We need the left aileron for a foam survey wing. Datum: x from the aircraft's centreline, y aft from the spinner's tip, z from the wing's flat underside.

The hinge line runs from x 568, y 558, z 10.2 to x 918, y 552, z 10. The wing's cut-out ends at those two x values at z 10, and its ends lean in by 4° toward the top. Its face stands 1.7 mm ahead of the hinge line at that height, and about 0.7 at the top skin. The aileron continues the wing's section to a trailing edge 3 thick, at y 608 inboard and 598 outboard.

Three bought hinges, with leaves 14 x 8 x 0.8 mm, sit at x 592, 768 and 894. At x 697 a control horn with a 22 x 12 mm base is screwed from below into a 36 x 13 x 1.4 backing plate on top, centred 9.8 behind the hinge line. Travel is 20° each way, hinge moment 0.05 N m at 19 m/s. 1,000 a year, outdoors.

With only 0.05 N m to carry over 348 mm of span, solid bead foam is stiff enough, and it matches the wing's surface. It is fused in a mould, with 1.2 mm of gap left at each end at the hinge line's height. Both the aileron's ends and the cut-out's lean, so about 0.5 is left at the top skin.

The front face starts 2.5 mm behind the hinge line and slopes back by 28° below it. At 20° down, the lower corner still stays about 4 mm behind the line. At 20° up, the upper edge swings about 0.1 mm ahead of it at the inboard end. The wing's face stands only about 0.7 ahead there. That leaves about 0.6 mm of air at full travel, which still needs a trial fit. With the front face only 1.7 mm behind the line, the edge would swing about 0.9 ahead, run about 0.2 mm into the wing, and touch it from about 18.5° on.

Each hinge leaf is glued in a slit 15.4 wide and 0.9 high, which reaches 10 mm behind the hinge line and is formed by a slide in the mould. Of the leaf's 8 mm, 7 lie in the foam.

The horn and its plate lie in recesses on opposite faces, with 5.4 mm of foam between them. Two clearance holes let the plate's bosses through, so that the screws don't crush the foam.

The model, in CadQuery:

```python
"""Left aileron."""

import math
import cadquery as cq

DRAFT = 2
SEAM = 0.3  # play of the backing plate in its recess
ROOT_X, RIB_W = 132.5, 12.5  # the joint, and the width of each rib beside it
ROOT_LE, ROOT_TE = 332, 620
PANEL_X, PANEL_LE, PANEL_TE = 920, 351, 598  # where the straight taper ends
TRAILING = 3  # thickness of the trailing edges
WING_TOP = [(100, 1), (90, 4), (80, 6.7), (70, 9.1), (60, 11), (50, 12.2), (40, 12.8), (30, 12.7), (20, 11.8), (10, 9.4), (5, 7.1), (2.5, 5.4), (0.8, 3.8)]
WING_NOSE = [(0, 2.1), (0.7, 1), (2.2, 0.45), (5, 0.12), (8, 0)]
BOSS_D = 4.6

START, END = (568, 558, 10.2), (918, 552, 10)  # the hinge line's ends
SLOPE = 13.5  # of the top behind it
HORN = 697  # x
HINGES = (592, 768, 894)  # x
HINGE_GAP, HINGE_BEVEL, END_GAP = 2.5, 28, 1.2  # the front face lies so far behind the hinge line that its upper edge clears the wing at full travel
SLIT = (15.4, 10, 0.9)  # each leaf is glued on both faces in a slit, and the glue keys through its holes
PLATE, PLATE_Y, PLATE_Z = (36, 13, 1.4), 9.8, 3.8  # the horn's backing plate
HORN_BASE = (22, 12, 1.6)
HORN_Z = -1.6
HORN_SCREWS = (-7, 7)


def tan(degrees):
    return math.tan(math.radians(degrees))


def spot(place, x=0, y=0, z=0):
    return cq.Vector(*(place * cq.Location((x, y, z))).toTuple()[0])


def rect(u0, u1, v0, v1):
    return [(u0, v0), (u1, v0), (u1, v1), (u0, v1)]


def stations(shape):
    steps = [0.0]
    for p, q in zip(shape, shape[1:]):
        steps.append(steps[-1] + math.dist(p, q) ** 0.5)
    return steps


def wing_section(x, le=ROOT_LE, te=ROOT_TE):
    """A section across x through points from the trailing edge over the nose, with a flat underside."""
    chord = te - le
    scale = min(chord, ROOT_TE - ROOT_LE) / 100
    blunt = TRAILING - WING_TOP[0][1] * scale
    points = [cq.Vector(x, le + chord * a / 100, h * scale + blunt * a / 100) for a, h in WING_TOP]
    points += [cq.Vector(x, le + chord * a / 100, h * scale) for a, h in WING_NOSE]
    heel = cq.Vector(x, te, 0)
    return cq.Wire.assembleEdges(
        [
            cq.Edge.makeSpline(points, parameters=stations(WING_TOP + WING_NOSE)),
            cq.Edge.makeLine(points[-1], heel),
            cq.Edge.makeLine(heel, points[0]),
        ]
    )


def wing_panel():
    sections = [wing_section(ROOT_X + RIB_W), wing_section(PANEL_X, PANEL_LE, PANEL_TE)]
    return cq.Workplane(obj=cq.Solid.makeLoft(sections, True))


def hinge_place(x, tilted=True):
    """On the hinge line at x: its x runs along the line, its y aft, level or along the top."""
    start, end = cq.Vector(*START), cq.Vector(*END)
    along = (end - start).normalized()
    origin = start + (end - start) * ((x - start.x) / (end.x - start.x))
    level = cq.Location(cq.Plane(origin, along, along.cross(cq.Vector(0, 0, 1).cross(along))))
    return level * cq.Location((0, 0, 0), (1, 0, 0), -SLOPE) if tilted else level


def seat(place, u0, u1, v0, v1, z, sense=-1, reach=20):
    """A pocket whose floor is a rectangle at z in a slanted place; it opens straight down, or straight up."""
    grow = reach * tan(DRAFT + 1)
    floor = [spot(place, u, v, z) for u, v in rect(u0, u1, v0, v1)]
    mouth = [spot(place, u, v, z) + cq.Vector(0, 0, sense * reach) for u, v in rect(u0 - grow, u1 + grow, v0 - grow, v1 + grow)]
    return cq.Solid.makeLoft([cq.Wire.makePolygon(floor, close=True), cq.Wire.makePolygon(mouth, close=True)], True)


def make_left_aileron():
    horn, length = hinge_place(HORN), math.dist(START, END)
    x0, x1, y = START[0] + END_GAP, END[0] - END_GAP, END[1]

    # the bevelled front face, along the hinge line
    face = [(HINGE_GAP + 20 * tan(HINGE_BEVEL), -20), (HINGE_GAP, 0), (HINGE_GAP - 20 * tan(DRAFT), 20)]
    plug = (
        cq.Workplane("YZ", origin=(-10, 0, 0))
        .polyline(face + [(90, 20), (90, -20)])
        .close()
        .extrude(length + 20)
        .val()
        .moved(hinge_place(START[0], False))
    )

    # the drafted ends, true to size at the hinge line's height
    low, high = -2 * (END[2] + 30) * tan(DRAFT), 2 * (40 - END[2]) * tan(DRAFT)
    ends = (
        cq.Workplane("XY", origin=((x0 + x1) / 2, y + 25, -30))
        .rect(x1 - x0 + low, 110 + low)
        .workplane(offset=70)
        .rect(x1 - x0 + high, 110 + high)
        .loft(ruled=True)
    )
    body = wing_panel().intersect(cq.Workplane(obj=plug)).intersect(ends)

    # the horn's seat, its screws and the recess of the backing plate
    u, v = (HORN_BASE[0] + 1) / 2, (HORN_BASE[1] + 1) / 2
    body = body.cut(seat(horn, -u, u, PLATE_Y - v, PLATE_Y + v, HORN_Z))
    for x in HORN_SCREWS:
        at = spot(horn, x, PLATE_Y, 1)
        r = (BOSS_D + 1.8) / 2
        body = body.cut(cq.Solid.makeCone(r + 10 * tan(DRAFT), r - 6 * tan(DRAFT), 16, at - cq.Vector(0, 0, 10), cq.Vector(0, 0, 1)))
    half = (PLATE[0] + SEAM) / 2
    body = body.cut(seat(horn, -half, half, 0, PLATE_Y + (PLATE[1] + SEAM) / 2, PLATE_Z, 1, 5))

    # the slits of the hinge leaves
    for x in HINGES:
        body = body.cut(cq.Workplane("XY").box(*SLIT, centered=(True, False, True)).translate(spot(hinge_place(x))))
    return body


result = make_left_aileron()
```
